A balcony slides in and out of a platform's side on seven galvanised steel ribs, each 30 mm wide, over a 40 × 40 mm steel sill. This part lies on the sill and keeps steel off steel when the loaded balcony sags. The ribs' undersides are 7 mm above the sill. Measured along the sill from its middle, the outermost rib edges are at 701 and 735 mm, and either end may face forward. Beyond 750 mm guide channels pass only 3.5 mm above the sill. With the balcony fully out, the ribs still cross the sill's outer edge, but their inner ends stand only 3 mm inboard of the middle of its width. One rib may press with 4 kN. It works in rain, dust and summer heat, without grease. 80 a year.

HDPE slides dry on zinc, takes up no water and can be sawn from bought strip.

The strip is 6 mm thick, which leaves 1 mm under the ribs. The balcony runs free when empty and settles on the strip only under load. At 36 mm wide it gives a rib about 24 × 36 mm of flat contact, so 4 kN makes 4.6 MPa. With the balcony fully out only about 24 × 21 mm is left, and 4 kN makes 7.9 MPa, about a third of the 25 MPa or so at which HDPE yields.

Its length is 1,470 mm, 735 mm each way. That covers the last rib whichever way round it is fitted and stops 15 mm short of the guide channels, which would hit a 6 mm strip.

Five M5 countersunk screws, 350 mm apart, hold it down. Their seats are cut 1 mm deeper than the heads, so no steel touches a rib until that much has worn away. In heat the strip grows more than the sill and can bow between screws; the ribs above limit this, at the price of some drag.

The part in build123d (millimetres):

```python
"""Sill strip. z runs along the sill from its middle and y points up; the sill's top is at y = -3."""

from build123d import *

CLEAR = {3: 3.4, 4: 4.5, 5: 5.5, 6: 6.6, 8: 9, 10: 11, 12: 13.5, 14: 15.5, 16: 17.5}
SUNK_HEAD, SUNK = (11.2, 3.1), 1  # ISO 10642 M5, and how far it lies under a sliding face
SILL_STRIP = (36, 6, 735)
SILL_SCREWS = range(-700, 701, 350)
Y = Vector(0, 1, 0)


def aimed(at, way, across=None):
    """The place whose z points along way from at."""
    return Plane(origin=at, z_dir=way, x_dir=across).location


def sunk_holes(way, depth, *points):
    """Countersunk holes for M5 from points along way."""
    with Locations(*[aimed(p, -way) for p in points]):
        CounterSinkHole(CLEAR[5] / 2, SUNK_HEAD[0] / 2 + SUNK, depth, 90)


def wear_strip(w, t, half, screws):
    with BuildPart() as strip:
        Box(w, t, 2 * half)
        sunk_holes(-Y, t, *[(0, t / 2, z) for z in screws])
    return strip.part


result = wear_strip(*SILL_STRIP, SILL_SCREWS)
```
